Please design the cover that closes the outside of a pool robot's track drive. It keeps hands and stones out of the wheels and takes the bumps when the robot meets a pool wall at 0.2 m/s. Service staff must get it off with a screwdriver to change a track.

Heights and lengths run from the point midway between the two axles, depths outward from the chassis wall.
- Wheels: axles 114 mm fore and aft, radius 64.5 mm, turning out to 44 mm.
- Track: its inside runs 64.5 mm from the axle line; its 3 mm teeth end 47.3 mm out, its edge 52 mm out.
- Two chassis posts, 24 mm above and below the middle, end 50 mm out with an 11.2 mm bore.
- The chassis wall has four windows, 12.8 wide and 3.1 mm high, centred 26 mm fore and aft; their far edges lie 36 mm above and below. Its inner face leans by 0.6°, so the wall is 2.6 mm thick at the upper far edges and 3.3 mm at the lower ones.

It lives in pool water and sun. 40,000 a year.

Bumps should go into the chassis, not into the clips. So the cover's inner face rests on the ends of the two posts, and a spigot in each bore takes sideways pushes. A bump near one end still tilts the cover and pulls on the clips, so that needs a test.

ASA suits the sun, and at 40,000 a year a moulding can carry its own clips. Four arms, 12 mm wide and about 57 mm long, reach through the windows. They thin from 3.8 mm at the root to 2 mm, with a rib along most of their length, and each barb catches 0.7 mm behind the wall. I expect a clip to let go at about 30 N; that needs a test. A notch 34 mm wide in the rim takes the screwdriver.

The outline has end radii of 61.5 mm, which leaves 3 mm to the track's inside. The rim starts 48.5 mm out, 1.2 mm clear of the track's teeth. Walls are 3 mm, but 2.5 mm on the star's flanks and 1 mm where the notch cuts into the rim. Ribs stiffen the middle, where no wheel turns, and four scoops at each end leave a raised star.

The part in FreeCAD (millimetres):

```python
"""Side cover.
x runs along the track and y up, from the point midway between the axles; z runs outward from the robot's centre plane,
so the outer face of the chassis wall lies at z = 147.
In names such as AXLE_Y and SIDE_X, and in the (y, z) of clips and posts, the letters are the robot's: x across, y forward, z up."""

import math
import FreeCAD as App
import Part
from FreeCAD import Vector

WIDTH, TRACK_R = 400, 70  # over the side covers; over the tread ribs
AXLE_Y, AXLE_Z = 114, TRACK_R
HULL_X = 158.5
WALL = 3
LEAST_DRAFT = 0.6
ROOT_R = WALL / 4  # at the roots of ribs and bosses
SIDES = (-1, 1)  # the cover's two ends
SIDE_X = 144
MOTOR_Z = 96
COVER_R, COVER_X, COVER_WALL, DISH_R, DISH_DEPTH = 61.5, (195.5, WIDTH / 2), WALL, 51, 9
COVER_HOOKS, COVER_POSTS, HOOK_W = [(y, z) for y in (-26, 26) for z in (-36, 36)], (-24, 24), 12  # about the cover's middle


def tan(degrees):
    return math.tan(math.radians(degrees))


def polar(r, degrees):
    return r * math.cos(math.radians(degrees)), r * math.sin(math.radians(degrees))


def rect(u0, u1, v0, v1, r=0):
    return [(u0, v0, r), (u1, v0, r), (u1, v1, r), (u0, v1, r)]


def outline(corners, level, inset=0.0):
    """A closed wire through corners (u, v) or (u, v, radius) at that level, moved inward by inset."""
    points = [Vector(c[0], c[1], level) for c in corners]
    flat = [Vector(c[0], c[1], 0) for c in corners]
    sense = math.copysign(1, sum(a.cross(b).z for a, b in zip(flat, flat[1:] + flat[:1])))
    bends = []
    for k, (p, c) in enumerate(zip(points, corners)):
        a, b = (p - points[k - 1]).normalize(), (points[(k + 1) % len(points)] - p).normalize()
        turn = math.atan2(a.cross(b).z, a.dot(b))
        left = Vector(0, 0, 1).cross(a + b).normalize()
        p = p + left * (sense * inset / math.cos(turn / 2))
        r = max(c[2] - inset * math.copysign(1, turn * sense), 0.3) if len(c) > 2 and c[2] else 0
        reach = r * math.tan(abs(turn) / 2)
        bends.append((p - a * reach, p + left * math.copysign(r / math.cos(turn / 2) - r, turn), p + b * reach))
    edges = []
    for bend, following in zip(bends, bends[1:] + bends[:1]):
        if (bend[0] - bend[2]).Length > 1e-6:
            edges.append(Part.Arc(*bend).toShape())
        if (bend[2] - following[0]).Length > 1e-6:
            edges.append(Part.LineSegment(bend[2], following[0]).toShape())
    return Part.Wire(edges)


def prism(corners, start, end, draft, inset=0.0):
    """A boss or pocket: the outline drawn out from the level start to end; it narrows toward end by draft."""
    return Part.makeLoft([outline(corners, start, inset),
                          outline(corners, end, inset + abs(end - start) * tan(draft))], True, True)


def polygon(points):
    return Part.Face(Part.makePolygon(points + points[:1]))


def block(x0, x1, y0, y1, z0, z1):
    return Part.makeBox(x1 - x0, y1 - y0, z1 - z0, Vector(x0, y0, z0))


def slab(u0, u1, root, tip):
    """What a rib between u0 and u1 may fill as it thins from the height root to tip."""
    return prism(rect(u0, u1, -300, 300), root, tip, LEAST_DRAFT)


def turned(profile):
    """The profile (radius, height) revolved about the z axis."""
    return polygon([Vector(r, 0, h) for r, h in profile]).revolve(Vector(0, 0, 0), Vector(0, 0, 1), 360)


def rooted(shape, level, radius=ROOT_R):
    """The boss or rib, which reaches up into a wall, with a fillet round its root; level is the height of the wall's face."""
    space = block(-400, 400, -400, 400, level - 400, level).cut(shape).Solids[0]
    edges = [e for e in space.Edges if all(abs(v.Z - level) < 1e-4 for v in e.Vertexes)]
    space = space.makeFillet(radius, edges)
    return block(-300, 300, -300, 300, level - 300, level).cut(space).Solids[0]


def star_pockets(inset=0.0):
    """The four scoops that leave a star standing in each dish of the side cover."""
    face = COVER_X[1]
    dish = turned([(0, face + 1), (DISH_R + inset, face + 1), (DISH_R + inset, face - 0.4 - inset), (14, face - DISH_DEPTH + 2.6 - inset),
                   (0, face - DISH_DEPTH + 2.6 - inset)])
    star = [p for k in range(4) for p in (polar(19.5, 90 * k) + (6,), polar(64, 90 * k + 39), polar(64, 90 * k + 51))]
    pockets = dish.cut(prism(star, face - 9.5, face + 1.5, 22, 0.9 * inset - 0.5)).removeSplitter().Solids
    return [pocket.translated(Vector(s * AXLE_Y, 0, 0)) for s in SIDES for pocket in pockets]


def cover_hook(y, z):
    """A ribbed arm whose barb catches behind the chassis wall; its ramp lets go at about 30 N when the cover is levered off."""
    s, catch = math.copysign(1, z), SIDE_X + (AXLE_Z + z - MOTOR_Z + 30) * tan(LEAST_DRAFT) - 0.15
    top = COVER_X[1] - 1
    side = [(z - s * 2.7, top), (z - s * 2.1, catch - 4), (z - s * 1.2, catch - 4), (z + s * 0.7, catch - 0.9), (z + s * 0.7, catch - 0.4),
            (z - s * 0.1, catch + 0.05), (z + s * 1.1, top)]
    width = [(y - HOOK_W / 2, catch - 4), (y + HOOK_W / 2, catch - 4), (y + HOOK_W / 2 + 0.6, top), (y - HOOK_W / 2 - 0.6, top)]
    rib = [(z - s * 1.5, top), (0, top), (0, top - 16), (z - s * 6, HULL_X + 6), (z - s * 1.5, HULL_X - 4)]
    arm = polygon([Vector(y - HOOK_W, v, h) for v, h in side]).extrude(Vector(2 * HOOK_W, 0, 0))
    arm = arm.common(polygon([Vector(u, -70, h) for u, h in width]).extrude(Vector(0, 140, 0)))
    rib = polygon([Vector(y - 2, v, h) for v, h in rib]).extrude(Vector(4, 0, 0))
    rib = rib.common(slab(y - 1.2, y + 1.2, top, SIDE_X))
    return arm.fuse(rib).removeSplitter()


def cover_outline(inset=0.0):
    r = COVER_R - inset
    return rect(-AXLE_Y - r, AXLE_Y + r, -r, r, r)


rim, face = COVER_X
cover = Part.Face(outline(cover_outline(), rim)).extrude(Vector(0, 0, face - 2.5 - rim))
cover = cover.fuse(prism(cover_outline(), face - 2.5, face, 52)).removeSplitter()
cover = cover.cut(prism(cover_outline(COVER_WALL), rim, face - COVER_WALL, 35)).removeSplitter()
cover = cover.fuse([p.common(block(-200, 200, -70, 70, 150, face - 1)) for p in star_pockets(COVER_WALL)]).removeSplitter()
cover = cover.cut(star_pockets() + [block(-17, 17, COVER_R - 2, 70, rim, face)]).removeSplitter()  # the notch takes a screwdriver
cover = cover.fuse([rooted(cover_hook(y, z), face - COVER_WALL) for y, z in COVER_HOOKS]).removeSplitter()
cover = cover.fuse([prism(r, face - 1, face - 13, LEAST_DRAFT)
                    for r in (rect(-46, 46, -1, 1), *(rect(u - 1, u + 1, -56, 56) for u in (-12, 12)))]).removeSplitter()
post = turned([(3.4, face - 1), (5.45, face - 1), (5.3, face - 9.4), (4.8, face - 10), (3.6, face - 10)])
cover = cover.fuse([post.translated(Vector(0, z, 0)) for z in COVER_POSTS]).removeSplitter()

result = cover
Part.show(result)
```
